A wheel frame on an indoor cart rocks through 10° on a fixed steel pin, 7.97 mm in diameter, and this bearing sits between the two. The frame's aluminium hub is 20 mm wide and bored 10 mm right through, with a 0.3 mm chamfer at each end; one bearing enters from each end. Hub and bearings go between two fork plates 22.4 mm apart, which also limit sideways movement, and about 0.4 mm of total end play is wanted. Because the wheels stand outboard and scrub in turns, each bearing sees up to 350 N radially. It gets no regular greasing and must not work loose. Make 40 a year.

Slow rocking under a modest load suits a plain bronze bush. With 8.7 mm of bore length the pressure is 350 / (8 x 8.7) = 5 MPa, light for phosphor bronze.

The outside is 10.04 mm, a 0.04 mm press fit in the hub. Pressing closes the thin 1 mm wall inward, so the bore is made 8.03 mm: it starts 0.06 mm over the pin and keeps some clearance after fitting. Seat and bore are turned in one chucking, so they run true to each other.

The sleeve is 8 mm long, so two leave a 4 mm gap inside the hub and cannot meet. A 14 mm flange, 1 mm thick, takes side thrust: 22.4 - 20 - 2 x 1 = 0.4 mm of play. The flange's rim has a 0.6 mm chamfer that leads the frame in between the plates, and the sleeve's end has a small one to start the press.

The model, in CadQuery:

```python
"""Pivot bush. Pressed into the hub up to its flange, which stands on z = 0; the flange's chamfer leads it in between the fork plates."""

import cadquery as cq

lead_in = 0.3
pin_d = 8
bush_bore, bush_d, bush_grip, bush_l, flange_d, flange_t = pin_d + 0.03, 10, 0.04, 8, 14, 1


def turned(*profile):
    """A solid of revolution about z through (radius, z)."""
    return cq.Workplane("XZ").polyline(profile).close().revolve(360, (0, 0, 0), (0, 1, 0))


r, bore, rim, c = (bush_d + bush_grip) / 2, bush_bore / 2, flange_d / 2, lead_in

result = turned(
    (bore + c, flange_t),
    (bore, flange_t - c),
    (bore, -bush_l),
    (r - c, -bush_l),
    (r, c - bush_l),
    (r, 0),
    (rim, 0),
    (rim, flange_t - 2 * c),
    (rim - 2 * c, flange_t),
)
```
